Housing and cylinder of a pneumatic two-jaw gripper. Datum: x jaw travel, y rearward from front face, z from cylinder axis (mm).
- Front: guide 46×24; M2.5 at x±18.25, z±9; 2.5 pins at x±9, z−9.
- Levers 7.9 thick on 3×16 shafts at x±13.75, y4; 580 N each; inner arms reach y16.2.
- Wedge 19.2×4, rear edge y14.8, retreats 11. Its 4.98×6 shoes: z±5.5, from y3.5.
- Rod cover ø11.03 from y26.1; piston bore 16H7, y28.6–44; cap ø18×2.9; circlip DIN 472-19.
- M5 ports, +x side: opening y20, z6.8; closing y40, z−6.8; 5 bar.
- 4 mm switches: x±13, z0.
- M4: broad faces x±12.5, y14; rear (x,z) ±(11, 7.5).
- 3 mm pins: underside x±12.5, y26; rear, other diagonal.
- Room 52×28; 1,000 yearly.

A casting would still need every bore, seat and thread cut. At 1,000 a year I mill 6061-T6 plate.

The body is 25 thick, which leaves 4.5 over the bore. A 46 wide flange carries the guide, then a flare brings the width down to 32.

An 8 mm slot across the front takes the levers. Each shaft is pressed in from above, under a set screw. It bears on 1.9 mm above the slot and 3.5 below, so the worse side sees 290 / (3 x 1.9) = 51 MPa, which the alloy stands. A 2.5 mm hole beneath lets the shaft be knocked out.

Behind the slot a 20 wide pocket clears wedge and lever arms, with 5 mm bores above and below for the shoes.

Seats of 11, 16, 18 and 19 mm widen toward the rear, so one set-up bores them all. Drillings of 1.5 mm join the ports to the chambers. The closing one enters at the bore's rear lead-in.

The model, in FreeCAD:

```python
"""Body."""

import math
import FreeCAD as App
import Part
from FreeCAD import Vector


class Thread:
    """A tapped hole: thread depth, drill depth, countersink."""

    def __init__(self, d, pitch, depth, drilled, mouth):
        self.d, self.pitch, self.depth, self.drilled, self.mouth = d, pitch, depth, drilled, mouth


X, Y, Z = Vector(1, 0, 0), Vector(0, 1, 0), Vector(0, 0, 1)
SIDES = (1, -1)
EDGE = 0.3  # chamfer on outer edges and lead-ins
POINT = 140  # angle of the drills' points
BODY_W, BODY_L, BODY_T = 32, 49, 25
FLANGE_W, FLANGE_L, FLARE_R = 46, 3.5, 4.5
BEVEL_H, BEVEL_ANGLE = 2, 30  # the flange's four corners
SLOT_H, SLOT_DEPTH = 8, 11  # the levers' slot, through the whole width
ROOM_W, ROOM_R = 20, 3.1  # room for wedge and lever arms
ARM_ROOM_H, ARM_ROOM_DEPTH = 10, 16.8
WEDGE_ROOM_H, WEDGE_ROOM_DEPTH = 8, 26.2
SHOE_BORE, SHOE_Z, SHOE_BORE_DEPTH = 5, 5.5, 21.5  # H7; above and below the wedge, they guide it
SWITCH_X, SWITCH_D, SWITCH_MOUTH = 13, 4.4, 3.3  # grooves for 4 mm round magnetic switches
MOUNT_X, MOUNT_Y = 12.5, 14  # M4 mounting threads in both broad faces
MOUNT = Thread(4, 0.7, 6, 7.2, 4.3)
REAR_MOUNTS = [(side * 11, side * 7.5) for side in SIDES]  # x, z of the M4 threads in the rear face
LOCATOR_D, LOCATOR_DEPTH = 3, 3  # H9 holes for ISO 8734 pins, which place and clock the gripper on its adapter
REAR_LOCATORS = [(-x, z) for x, z in REAR_MOUNTS]  # on the other diagonal
LOCATOR_Y = 26  # the pair in the underside, in line with its threads
BORE, BORE_FLOOR = 16, 28.6  # H7
COVER_SEAT, COVER_Y = 11, 26.1  # H7
CAP_SEAT, BORE_END, CAP_LEAD = 18, 44, 0.7  # the seat is H9, and narrower than the mouth, so the cap's O-ring clears the circlip's groove
LEAD_L, LEAD_ANGLE = 0.6, 30  # lead-ins for the O-rings
CLIP_BORE = 19
CLIP_GROOVE = 20
CLIP_SLOT = 1.1
PORT = Thread(5, 0.8, 5, 6.5, 5.6)  # M5 x 0.8 pneumatic ports
PORT_Z, OPEN_Y, CLOSE_Y = 6.8, 20, 40
AIRWAY_D = 1.5
RISER_X, RISER_Z, RISER_PAST = 4.4, 5.6, 0.5  # opening air goes across from its port, then along to the floor of the bore
SLANT_L = 4.8  # closing air enters square through the bore's lead-in, behind the piston seal's last place
SCREW_X = 18.25
SCREW_Z = 9
SCREW = Thread(2.5, 0.45, 4.8, 5.6, 2.8)
DOWEL_D = 2.5
DOWEL_IN_BODY = 6
DOWELS = [(side * 9, -SCREW_Z) for side in SIDES]  # x, z; both in one rail
REAM_STOCK, REAM_SPARE = 0.2, 1  # the drill is this much thinner than the reamer, and goes this much deeper
PIVOT_X, PIVOT_Y = 13.75, 4
SHAFT_D, SHAFT_L, SHAFT_KNOCK_OUT = 3, 16, 2.5
SET_SCREW_L, SET_SCREW_SUNK = 3, 1  # a short plug: it only keeps the shaft on its shoulder
SET_SCREW = Thread(5, 0.8, 5.2, 6.4, 5.5)
CAP_T = 2.9
FLARE_END = FLANGE_L + (FLANGE_W - BODY_W) / 2
BEVEL_W = BEVEL_H * math.tan(math.radians(BEVEL_ANGLE))
LEAD_SLOPE = math.tan(math.radians(LEAD_ANGLE))
LEAD_W = LEAD_L * LEAD_SLOPE
CLIP_Y = BORE_END + CAP_T  # where the groove begins
PORTS = [(OPEN_Y, PORT_Z), (CLOSE_Y, -PORT_Z)]
TO_PORT = Vector(BODY_W / 2 - PORT.drilled, 0, -PORT_Z).normalize()
SLANT_AT = TO_PORT * ((BORE + LEAD_W) / 2) + Y * (BORE_END - LEAD_L / 2)
SLANT_WAY = (TO_PORT - Y * LEAD_SLOPE).normalize()
SCREWS = [(a * SCREW_X, b * SCREW_Z) for b in SIDES for a in SIDES]
SHAFT_TOP = BODY_T / 2 - SET_SCREW_SUNK - SET_SCREW_L
BODY_HALF = [(FLANGE_W / 2, 0), (FLANGE_W / 2, FLANGE_L), (BODY_W / 2, FLARE_END), (BODY_W / 2, BODY_L)]
BODY_PLAN = BODY_HALF + [(-x, y) for x, y in reversed(BODY_HALF)]


def bevelled(width, height, along, up):
    """Corners of a rectangle whose own corners are cut off."""
    w, h = width / 2, height / 2
    right = [(w - along, -h), (w, up - h), (w, h - up), (w - along, h)]
    return right + [(-x, -y) for x, y in right]


FLANGE_FACE = bevelled(FLANGE_W, BODY_T, BEVEL_W, BEVEL_H)


def outline(corners):
    """A flat face through corners."""
    return Part.Face(Part.makePolygon(corners + corners[:1]))


def point_length(d):
    return d / 2 / math.tan(math.radians(POINT / 2))


def hole_form(at, way, steps, mouth=0, flat=False, out=X):
    """The room of a hole that goes from at along way in steps (diameter, depth), with a countersink and a drill's point.

    Its section is drawn on the side out, square to way.
    """
    first, (last, deepest) = steps[0][0], steps[-1]
    wall, top = ([(mouth / 2, 0)], (mouth - first) / 2) if mouth else ([], 0)
    for d, depth in steps:
        wall += [(d / 2, top), (d / 2, depth)]
        top = depth
    section = [(0, 0), *wall, (0, deepest + (0 if flat else point_length(last)))]
    return outline([at + out * r + way * depth for r, depth in section]).revolve(at, way, 360)


def tapped(thread, at, way, flat=False, out=X):
    steps = [(thread.d, thread.depth), (thread.d - thread.pitch, thread.drilled)]
    return hole_form(at, way, steps, thread.mouth, flat, out)


def reamed(d, depth, at, way, out=X):
    steps = [(d, depth), (round(d - REAM_STOCK, 1), depth + REAM_SPARE)]
    return hole_form(at, way, steps, d + 2 * EDGE, out=out)


side_face, top = BODY_W / 2, BODY_T / 2
body = outline([Vector(x, y, -top) for x, y in BODY_PLAN]).extrude(Z * BODY_T)
body = body.makeFillet(FLARE_R, [e for e in body.Edges
                                 if abs(abs(e.CenterOfMass.x) - side_face) < 1e-4
                                 and abs(e.CenterOfMass.y - FLARE_END) < 1e-4])
body = body.common(outline([Vector(x, 0, z) for x, z in FLANGE_FACE]).extrude(Y * BODY_L)).removeSplitter()
body = body.makeChamfer(EDGE, [e for e in body.Edges
                               if e.CenterOfMass.y < 1e-4 or e.CenterOfMass.y > BODY_L - 1e-4])

# Lever slot with its lead-in, the room behind it, and the bores for the wedge's shoes
wall = [(0, SLOT_H / 2 + EDGE), (EDGE, SLOT_H / 2), (SLOT_DEPTH, SLOT_H / 2)]
section = wall + [(y, -z) for y, z in reversed(wall)]
body = body.cut(outline([Vector(-FLANGE_W, y, z) for y, z in section]).extrude(X * (2 * FLANGE_W)))
for height, depth in ((ARM_ROOM_H, ARM_ROOM_DEPTH), (WEDGE_ROOM_H, WEDGE_ROOM_DEPTH)):
    room = Part.makeBox(ROOM_W, depth, height, Vector(-ROOM_W / 2, 0, -height / 2))
    body = body.cut(room.makeFillet(ROOM_R, [e for e in room.Edges if e.BoundBox.YLength > depth / 2]))
for side in SIDES:
    body = body.cut(reamed(SHOE_BORE, SHOE_BORE_DEPTH, Vector(0, 0, side * SHOE_Z), Y, out=Z * -side))

# Rod cover seat, bore, cap seat and circlip groove
cover, bore, cap, mouth = COVER_SEAT / 2, BORE / 2, CAP_SEAT / 2, CLIP_BORE / 2
section = [
    (0, COVER_Y), (cover, COVER_Y), (cover, BORE_FLOOR - EDGE), (cover + EDGE * LEAD_SLOPE, BORE_FLOOR),
    (bore, BORE_FLOOR), (bore, BORE_END - LEAD_L), (bore + LEAD_W, BORE_END), (cap, BORE_END),
    (cap, CLIP_Y - CAP_LEAD), (cap + CAP_LEAD * LEAD_SLOPE, CLIP_Y),
    (CLIP_GROOVE / 2, CLIP_Y), (CLIP_GROOVE / 2, CLIP_Y + CLIP_SLOT), (mouth, CLIP_Y + CLIP_SLOT),
    (mouth, BODY_L - EDGE), (mouth + EDGE * LEAD_SLOPE, BODY_L), (0, BODY_L)]
# Drawn towards the closing port, so the seam falls where the airway breaks through the lead-in
body = body.cut(outline([TO_PORT * r + Y * y for r, y in section]).revolve(Vector(0, 0, 0), Y, 360))

# Switch grooves
length = BODY_L - SLOT_DEPTH
groove = Part.makeCylinder(SWITCH_D / 2, length, Vector(SWITCH_X, SLOT_DEPTH, 0), Y)
groove = groove.fuse(Part.makeBox(side_face, length, SWITCH_MOUTH, Vector(SWITCH_X, SLOT_DEPTH, -SWITCH_MOUTH / 2)))
groove = groove.removeSplitter()
body = body.cut(groove).cut(groove.mirror(Vector(0, 0, 0), X))

# Ports and airways
for y, z in PORTS:
    body = body.cut(tapped(PORT, Vector(side_face, y, z), X * -1, flat=True, out=Y))
for at, way, length, out in (
        (Vector(side_face, OPEN_Y, RISER_Z), X * -1, side_face - RISER_X + RISER_PAST, Y),
        (Vector(RISER_X, BORE_FLOOR, RISER_Z), Y * -1, BORE_FLOOR - OPEN_Y + RISER_PAST, X),
        (SLANT_AT - SLANT_WAY * AIRWAY_D, SLANT_WAY, SLANT_L + AIRWAY_D, SLANT_WAY.cross(TO_PORT).normalize())):
    body = body.cut(hole_form(at, way, [(AIRWAY_D, length)], out=out))

# Lever shaft seats, each with its set screw thread and a knock-out hole
for side in SIDES:
    at = Vector(side * PIVOT_X, PIVOT_Y, top)
    body = body.cut(tapped(SET_SCREW, at, Z * -1))
    body = body.cut(hole_form(at, Z * -1, [(SHAFT_D, top - SHAFT_TOP + SHAFT_L), (SHAFT_KNOCK_OUT, BODY_T)]))

# Mounting threads, and the pin holes beside them
for a in SIDES:
    for b in SIDES:
        body = body.cut(tapped(MOUNT, Vector(a * MOUNT_X, MOUNT_Y, b * top), Z * -b))
for x, z in REAR_MOUNTS:
    body = body.cut(tapped(MOUNT, Vector(x, BODY_L, z), Y * -1))
for side in SIDES:
    body = body.cut(reamed(LOCATOR_D, LOCATOR_DEPTH, Vector(side * MOUNT_X, LOCATOR_Y, -top), Z))
for x, z in REAR_LOCATORS:
    body = body.cut(reamed(LOCATOR_D, LOCATOR_DEPTH, Vector(x, BODY_L, z), Y * -1))

# The guide's screws and dowels
for x, z in SCREWS:
    body = body.cut(tapped(SCREW, Vector(x, 0, z), Y))
for x, z in DOWELS:
    body = body.cut(reamed(DOWEL_D, DOWEL_IN_BODY, Vector(x, 0, z), Y))

result = body.removeSplitter()
Part.show(result)
```
